We need the track for one side of a 0.95 kg radio-controlled crawler, 100,000 a year. It runs on carpet, pavement and grit, and a parent must be able to change it.

Measure from the drive sprocket's axis, forward and up. All wheels are 13 mm wide on one centre plane.
- Sprocket: radius 17.2. Its 13 teeth reach 10 mm to each side of the centre plane, between radii 14.2 and 16.9. They are 3.8 mm wide at the inner radius and 3.0 at the outer.
- Front idler: radius 17.2, at 212.5 forward. It is sprung, and keeps about 5 N in the track.
- Six road wheels: radius 11, from 25.5 to 165.5 forward, 24.2 down.
- Three return wheels: radius 11, at 67.5, 109.5 and 151.5 forward, 6.2 up.

Peak drive pull is 21 N. Keep within 22 mm above the axis, 13 mm inboard of the centre plane and 20 mm outboard.

The track must bend round a wheel of 11 mm radius, grip the floor and stay on in a spin turn. I mould it in TPU as one endless loop, because a joint would be the first place to fail. It is elastic enough to be stretched off its core and over the wheels.

The band is 25 mm wide and 1.6 mm thick. At 21 + 5 N it sees 26 / 40 = 0.65 MPa.

Two rows of lugs, 3 mm high, start 6.9 mm from the centre plane and so clear each side of the wheels by 0.4 mm. Their inner faces lean away from the wheels, to guide the track back. The same lugs drop between the sprocket's teeth.

The path is about 547 mm long and takes 63 pairs at 8.68 mm, against 8.70 mm on the sprocket. Outside, 126 cross ribs 1.2 mm high give grip. Their tops run 20 mm above the sprocket's axis, inside the 22 allowed.

CAD program (build123d, mm):

```python
"""Track. x points forward, y up and z to the right, across it; z = 0 is the wheels' centre plane. The sprocket's axis is at x = -97.5, y = 38."""

import math
from build123d import *

DRAFT = 1.0
SIDES = (1, -1)  # right, left
TRACK_W = 25
BAND, CLEAT = 1.6, 1.2
LUG_X, LUG_W, LUG_H, LUG_LEAD = 6.9, 3, 3, 0.8  # two rows of drive lugs, tapered toward the wheels
WHEEL_R = 11
BIG_R = 17.2
SPROCKET_TEETH = 13
SPROCKET, IDLER = (-97.5, 38), (115, 38)
ROAD_Z = CLEAT + BAND + WHEEL_R
ROAD_WHEELS = [(68 - 28 * k, ROAD_Z) for k in range(6)]


def tan(angle):
    return math.tan(math.radians(angle))


def polar(origin, radius, angle):
    return (origin[0] + radius * math.cos(math.radians(angle)), origin[1] + radius * math.sin(math.radians(angle)))


def bearing(a, b):
    return math.degrees(math.atan2(b[1] - a[1], b[0] - a[0]))


def level(z):
    """Sketch plane with x and y; heights go along z, across the track."""
    return Plane.XY.offset(z)


def side(x):
    """Sketch plane with y and z; heights go along x, forward."""
    return Plane.YZ.offset(x)


def flipped(points):
    return [(-p[0], *p[1:]) for p in reversed(points)]


def both(half):
    """A symmetric outline from its right half."""
    return half + flipped(half)


def inset(points, by):
    """An outline moved inward. A corner is (u, v) or (u, v, radius)."""
    ring = list(zip(points[-1:] + points[:-1], points, points[1:] + points[:1]))
    way = math.copysign(1, sum(p[0] * q[1] - q[0] * p[1] for _, p, q in ring))
    moved = []
    for before, p, after in ring:
        a, b = (polar((0, 0), way, bearing(*edge) + 90) for edge in ((before, p), (p, after)))
        reach = by / (1 + a[0] * b[0] + a[1] * b[1])
        radius = p[2] if len(p) > 2 else 0
        convex = math.copysign(1, way * (a[0] * b[1] - a[1] * b[0]))
        moved.append((p[0] + reach * (a[0] + b[0]), p[1] + reach * (a[1] + b[1]), radius and max(radius - convex * by, 0.2)))
    return moved


def sketch(plane, points):
    """The face inside an outline, with its corners rounded."""
    with BuildSketch(plane) as drawn:
        Polygon(*[p[:2] for p in points], align=None)
        for p in points:
            if len(p) > 2 and p[2]:
                fillet(drawn.vertices().sort_by_distance((p[0], p[1], 0))[0], p[2])
    return drawn.sketch.face()


def pad(plane, points, height, draft=DRAFT, mode=Mode.ADD):
    """An extrusion that narrows by its draft as it leaves the plane."""
    if not draft:
        return extrude(sketch(plane, points), abs(height), dir=plane.z_dir * math.copysign(1, height), mode=mode)
    return loft([sketch(plane, points), sketch(plane.offset(height), inset(points, abs(height) * tan(draft)))], ruled=True, mode=mode)


TRACK_WHEELS = [(SPROCKET, BIG_R), (ROAD_WHEELS[-1], WHEEL_R), (ROAD_WHEELS[0], WHEEL_R), (IDLER, BIG_R)]


def track_turns():
    """For each corner wheel: its centre and radius, and the angles at which the track meets and leaves it."""
    runs = [bearing(a, b) - math.degrees(math.acos((ra - rb) / math.dist(a, b))) for (a, ra), (b, rb) in zip(TRACK_WHEELS, TRACK_WHEELS[1:] + TRACK_WHEELS[:1])]
    return [(centre, radius, runs[k - 1], runs[k - 1] + (runs[k] - runs[k - 1]) % 360) for k, (centre, radius) in enumerate(TRACK_WHEELS)]


def track_line(out):
    """The track's path, so far outside the wheels."""
    arcs = [[polar(centre, radius + out, angle) for angle in (a, (a + b) / 2, b)] for centre, radius, a, b in track_turns()]
    with BuildLine() as path:
        for arc, after in zip(arcs, arcs[1:] + arcs[:1]):
            ThreePointArc(*arc)
            Line(arc[-1], after[0])
    return path.wire()


def track_stations(count):
    """Evenly spaced places on the band's middle line, from the top of the sprocket on, each with its y pointing outward."""
    turns, legs = track_turns(), []
    for (centre, radius, a, b), (after, after_radius, _, _) in zip(turns, turns[1:] + turns[:1]):
        legs.append((centre, radius + BAND / 2, a, math.radians(b - a) * (radius + BAND / 2), True))
        legs.append((centre, radius + BAND / 2, b, math.dist(polar(centre, radius, b), polar(after, after_radius, b)), False))
    length, places = sum(leg[3] for leg in legs), []
    for k in range(count):
        run = k * length / count
        for centre, radius, angle, long, curved in legs:
            if run < long:
                angle += math.degrees(run / radius) * curved
                places.append(Location(polar(polar(centre, radius, angle), run * (not curved), angle + 90), angle - 90))
                break
            run -= long
    return places


lugs = round(track_line(BAND / 2).length / (2 * math.pi * (BIG_R + BAND / 2) / SPROCKET_TEETH))
root, tip = -BAND / 2 + 0.2, -BAND / 2 - LUG_H
with BuildPart() as lug:
    for s in SIDES:
        pad(side(-2), [(root, s * LUG_X), (tip, s * (LUG_X + LUG_LEAD)), (tip, s * (LUG_X + LUG_W)), (root, s * (LUG_X + LUG_W))], 4, 0)
    pad(level(-TRACK_W / 2), both([(1.8, root), (0.9, tip)]), TRACK_W, 0, Mode.INTERSECT)
with BuildPart() as track:
    with BuildSketch():
        add(Face(track_line(BAND)))
        add(Face(track_line(0)), mode=Mode.SUBTRACT)
        with Locations(*track_stations(2 * lugs)):
            Polygon((-1.7, 0), (1.7, 0), (1.4, BAND / 2 + CLEAT), (-1.4, BAND / 2 + CLEAT), align=None)
    extrude(amount=TRACK_W / 2, both=True)
    with Locations(*track_stations(lugs)):
        add(lug.part)

result = track.part
```
